When a module's carriage reaches the end of its stroke, this part meets two rubber buffers and passes their force to the carriage. Heights are from the rail's seat, widths from the rail's middle, lengths from the ends of the carriage's two cheeks.

- Buffers: 16 mm in diameter, at ±21.5 mm and 13 mm high. They meet the part 25 mm out.
- The carriage takes force only on two cheeks, from 23 to 30.5 mm either side and 7 to 28.5 mm high, each with an M3 thread at 26.3 mm, 23 mm high.
- Between the cheeks a runner block sticks out 13.75 mm, 42.7 mm wide.
- The rail is 20 mm wide and 17.5 mm high, and runs on through.
- Room: ±31.5 mm wide, from 2 to 29 mm high.
- Up to 5,700 N in a crash, shared by both buffers: together they give about 520 N/mm, over 11 mm at most.
- Fitted with the carriage already on the rail. 6,000 a year.

The buffers stand further in than the cheeks, so the force has to step outward round the runner block. A U shape does this: a 10 mm web faces the buffers, and two arms, 7.5 mm thick and 15 mm long, reach back to the cheeks. The block keeps 1.25 mm to the web.

Each arm carries 2,850 N, 5.25 mm off its middle. Over its 25 mm height that makes 64 MPa of bending and 15 MPa of pressure. In the bridge above the rail, 10 mm thick and 9.5 mm high, the same moment makes 95 MPa, which 6061-T6 bears easily.

A notch 22 mm wide and open below lets the yoke slide along over the rail, with 1 mm to spare on the sides and on top.

It is sawn from square bar and milled, as the notches run in two directions. Two long countersunk M3 screws pass through the arms. They only hold it in place, since a crash presses it against the carriage.

CAD program (FreeCAD, mm):

```python
"""Stop yoke. Reaches round the runner block's end and over the rail.

x = 0 is the carriage's middle, and its cheeks end at x = 90; the rail's seat lies at z = 33.
"""

import FreeCAD as App
import Part
from FreeCAD import Vector

SINK_D, SINK_HOLE = 6.72, 3.6  # ISO 10642 M3
RAIL_W = 20
RAIL_H = 17.5
RAIL_Z = 33
YOKE_L, YOKE_WEB, YOKE_Z, YOKE_GAP = 25, 10, (36, 61), 1  # leads the buffers' force into the carriage's cheeks
YOKE_SCREW_AT = (26.3, 56)
CHEEK_Y = (23, 30.5)
STEP_X = 90
SIDES = (-1, 1)
YOKE_SCREWS = [(s * YOKE_SCREW_AT[0], YOKE_SCREW_AT[1]) for s in SIDES]


def countersunk(point, direction, through):
    hole = Part.makeCylinder(SINK_HOLE / 2, through, point, direction)
    sink = Part.makeCone(SINK_D / 2, SINK_HOLE / 2, (SINK_D - SINK_HOLE) / 2, point, direction)
    return hole.fuse(sink).removeSplitter()


height = YOKE_Z[1] - YOKE_Z[0]
yoke = Part.makeBox(YOKE_L, 2 * CHEEK_Y[1], height, Vector(STEP_X, -CHEEK_Y[1], YOKE_Z[0]))
yoke = yoke.cut(Part.makeBox(YOKE_L - YOKE_WEB, 2 * CHEEK_Y[0], height, Vector(STEP_X, -CHEEK_Y[0], YOKE_Z[0])))

rail_gap = Part.makeBox(
    YOKE_L, RAIL_W + 2 * YOKE_GAP, RAIL_H + YOKE_GAP, Vector(STEP_X, -RAIL_W / 2 - YOKE_GAP, RAIL_Z)
)
yoke = yoke.cut(rail_gap)

for y, z in YOKE_SCREWS:
    yoke = yoke.cut(countersunk(Vector(STEP_X + YOKE_L, y, z), Vector(-1, 0, 0), YOKE_L))

result = yoke.removeSplitter()
Part.show(result)
```
